3,000 shelves a year, two for each cell culture incubator. Each carries 8 kg of flasks, dishes and well plates, spread evenly, and comes out without tools.

The chamber is 560 mm wide inside. Depths are from its mouth; keep between 5 and 490 mm. On each side wall, one level has three support beads, 110 mm long and 9 mm deep, centred at 81.5, 237.5 and 393.5 mm. Levels are 70 mm apart.

A drawn shelf must not tip. For that, each wall has a stop 34 mm long and 9 mm deep, centred at 159.5 mm, with its underside 13 mm above the beads' tops. The shelf has to slide in and out past it.

Warm, moist air moves through the chamber without a fan and must reach every level. The shelf lives at 37 °C and at least 90 % humidity, is wiped with 70 % ethanol, and stays in for the 180 °C cycle.

Wet air, ethanol and 180 °C point to stainless 304. I laser-cut and fold it from 1 mm sheet, then electropolish it for cleaning.

The shelf is 556 mm wide, so it overlaps the beads by 7 mm a side, and by 5 mm if pushed fully across. Its sides are folded down 10 mm and stand on the beads. Their rear ends are bevelled, 4.2 mm over 21 mm, to ride up from bead to bead.

The front lip is 9.5 mm high. The shelf itself weighs 1.8 kg. Taking half of that and of the load alone, the lip would see 48 N × 556 / 8 = 3,340 N·mm on 15 mm³, or 223 MPa, against a yield of about 210 MPa. But the sheet behind it is unpierced for 21 mm and bends with it: this angle has 25 mm³ and sees 134 MPa, so it holds. Sag is to be tested.

The back is folded up 17 mm, but only over 538 mm of width, so it passes between the stops. The full-width sheet just in front of it catches under them, 3 mm above, when the shelf is drawn.

Air rises through 340 holes of 14 mm, 21 % of the area, on both sides of a plain middle strip.

The model, in FreeCAD:

```python
"""Shelf. Top face at z = 0; sides and front are folded down, the back up.
x = 0 and y = 0 are the shelf's middle, 256 mm from the chamber's mouth when it is in place; y runs toward the back."""

import math

import FreeCAD as App
import Part
from FreeCAD import Vector

THIN = 1
RELIEF = 2 * THIN + 0.3  # flanges of thin sheet end this far from a corner
CW = 560
BEAD_D = 9
SHELF_W = 556
SHELF_D = 455
SHELF_H = 10
SHELF_LEAD = (25, 5)
SHELF_BACK, PERF_D, PERF_X, PERF_PITCH, PERF_ROW = 17, 14, 34, 28, 21  # perforations stand in staggered rows beside a plain strip


def block(x0, x1, y0, y1, z0, z1):
    corner = Vector(min(x0, x1), min(y0, y1), min(z0, z1))
    return Part.makeBox(abs(x1 - x0), abs(y1 - y0), abs(z1 - z0), corner)


def outline(points):
    """A polygon of (point, radius) pairs; a radius above 0 rounds that corner."""
    corners = []
    for (before, _), (p, r), (after, _) in zip(points[-1:] + points[:-1], points, points[1:] + points[:1]):
        if not r:
            corners.append((p, p, p))
            continue
        a, b = (before - p).normalize(), (after - p).normalize()
        half = a.getAngle(b) / 2
        start, end = p + a * (r / math.tan(half)), p + b * (r / math.tan(half))
        middle = p + (a + b).normalize() * (r / math.sin(half) - r)
        corners.append((start, middle, end))
    edges = []
    for (_, _, last), (start, middle, end), (_, r) in zip(corners[-1:] + corners[:-1], corners, points):
        edges.append(Part.LineSegment(last, start).toShape())
        if r:
            edges.append(Part.Arc(start, middle, end).toShape())
    return Part.Face(Part.Wire(edges))


def strip(points, t, r=None):
    """Section of bent sheet: the metal lies left of the line through the points; r is the inside radius."""
    r, line = r or t, [Vector(0, y, z) for y, z in points]
    left = [Vector(1, 0, 0).cross((b - a).normalize()) for a, b in zip(line, line[1:])]
    near, far = [], []
    for p, a, b in zip(line, left[:1] + left, left + left[-1:]):
        q, turn = p + (a + b) * (t / (1 + a.dot(b))), round(a.cross(b).x, 6)
        near.append((p, r + t * (turn > 0) if turn else 0))
        far.append((q, r + t * (turn < 0) if turn else 0))
    return outline(near + far[::-1])


def folded(points, t, width, r=None):
    """A bracket: its section lies in y and z, its width along x."""
    section = strip(points, t, r)
    section.translate(Vector(-width / 2, 0, 0))
    return section.extrude(Vector(width, 0, 0))


# the plate with its sides; the corners stay open
tray = folded([(SHELF_W / 2, -SHELF_H), (SHELF_W / 2, 0), (-SHELF_W / 2, 0), (-SHELF_W / 2, -SHELF_H)], THIN, SHELF_D - 2 * RELIEF)
tray.rotate(Vector(0, 0, 0), Vector(0, 0, 1), 90)
front_and_back = folded([(SHELF_D / 2 - THIN, SHELF_BACK), (SHELF_D / 2 - THIN, 0), (-SHELF_D / 2, 0), (-SHELF_D / 2, 0.5 - SHELF_H)], THIN, SHELF_W - 2 * RELIEF)
part = tray.fuse(front_and_back).removeSplitter()

for s in (1, -1):  # the back passes between the tilt stops
    part = part.cut(block(s * (CW / 2 - BEAD_D - 2), s * CW, SHELF_D / 2 - 4, SHELF_D, -20, 20))

# the sides ride up on the beads
corner = Vector(-SHELF_W, SHELF_D / 2, -SHELF_H)
lead = Part.makePolygon([corner - Vector(0, SHELF_LEAD[0], 0), corner, corner + Vector(0, 0, SHELF_LEAD[1]), corner - Vector(0, SHELF_LEAD[0], 0)])
part = part.cut(Part.Face(lead).extrude(Vector(2 * SHELF_W, 0, 0)))

rows = [(s * (PERF_X + PERF_PITCH * (i + k % 2 / 2)), PERF_ROW * (k - 9.5)) for s in (1, -1) for k in range(20) for i in range(9 - k % 2)]
holes = [Part.makeCylinder(PERF_D / 2, 4, Vector(x, y, -2)) for x, y in rows]
part = part.cut(Part.makeCompound(holes))

result = part
Part.show(result)
```
